The upper tube of a robot's camera mast moves up and down by hand inside a lower one. Heights in mm from a guide screw in the lower tube.

- Travel: 110. The tube must neither turn nor come out.
- Guide screw: M4, its tip 10 from the mast's axis.
- Lower tube: bore 25.4, open lower end at −120. The mast's foot under it is bored 26, so the slide finds no floor there. A clamping collar, bored 25.05, ends at +32.
- On top sits the camera head's cap, bored 25.1. It reaches 48 down from the tube's top end, and its two M4 screws lie 10 and 36 below that end. It must clear the collar when the mast is down.
- A springy conduit, 6.2 thick, runs up the middle; a rubber bush for a 17 bore grips it.
- Camera head: about 1.5 kg. The mast also lies level in transport.
- Rain; 60 a year.

The slide is sawn from standard 25 mm tube, but that doesn't fit the collar as it comes: a hard anodised layer of 0.05 mm grows half outward and adds 0.05 mm to the diameter, all the play that the 25.05 bore leaves. So the outside is ground to 24.90–24.94 mm before anodising. It then measures 24.95–24.99 mm, and slides in the collar and fits the cap. A 4 mm wall gives the 17 mm bore that the conduit's bush needs, and enough metal for a groove and for the cap's M4 threads.

The length follows from the lowest position. There the tube's foot is level with the lower tube's end at −120, the upper end of its groove rests on the guide screw, and the cap must stay above the collar at +32. With 3 mm to spare that makes 203 mm.

A milled groove, 4.2 mm wide and 2.7 mm deep, runs along the guide screw. It stops the tube from turning, and its closed ends limit the travel to 110 mm. Under it 1.3 mm of wall is left, so it doesn't break into the bore. Fully up, 42 mm of tube still stands below the collar's top.

The level mast bends the tube with under 5 MPa, so sliding wear matters more than strength. Hard anodised 6061-T6 answers that.

CAD program (OpenSCAD, mm):

```openscad
// Mast slide. Its z runs up the mast's axis from the ground, with the guide screw at z = 538.
// The tube is drawn 105 above its lowest place and 5 below its highest.

$fn = 96;

TOWER_TOP = 400;
TOWER_CAP_T = 8;
PLATFORM_Z = TOWER_TOP + TOWER_CAP_T;
MAST_INNER_D = 25;
MAST_DOWN = 105;
MAST_UP = 5;
SLIDE_WALL = 4;
COLLAR_Z = 505;
YOKE_Z = 738;

MAST_FLOOR = PLATFORM_Z + 10;
MAST_SPLIT = COLLAR_Z + 40;
MAST_TOP = YOKE_Z - 12;
GUIDE_SCREW_Z = MAST_SPLIT - 7;
CAP_SCREWS_Z = [MAST_TOP - 10, MAST_TOP - 36];

foot = MAST_FLOOR + MAST_DOWN;
eps = 0.01;

// A cylinder along x, from start to end, at height z.
module x_cylinder(d, start, end, z) {
    translate([start, 0, z])
        rotate([0, 90, 0])
            cylinder(d = d, h = end - start);
}

module tube() {
    difference() {
        translate([0, 0, foot])
            cylinder(d = MAST_INNER_D, h = MAST_TOP - foot);

        // a flat of the bore faces +x, which leaves a thin skin under the cap screws' holes
        translate([0, 0, foot - eps])
            rotate([0, 0, 180 / $fn])
                cylinder(d = MAST_INNER_D - 2 * SLIDE_WALL, h = MAST_TOP - foot + 2 * eps);

        // keeps it from turning and from coming out
        hull()
            for (z = [GUIDE_SCREW_Z - MAST_UP, GUIDE_SCREW_Z + MAST_DOWN])
                x_cylinder(4.2, 9.8, 13, z);

        for (z = CAP_SCREWS_Z)
            x_cylinder(4, MAST_INNER_D / 2 - 4, MAST_INNER_D / 2 + eps, z);
    }
}

tube();
```
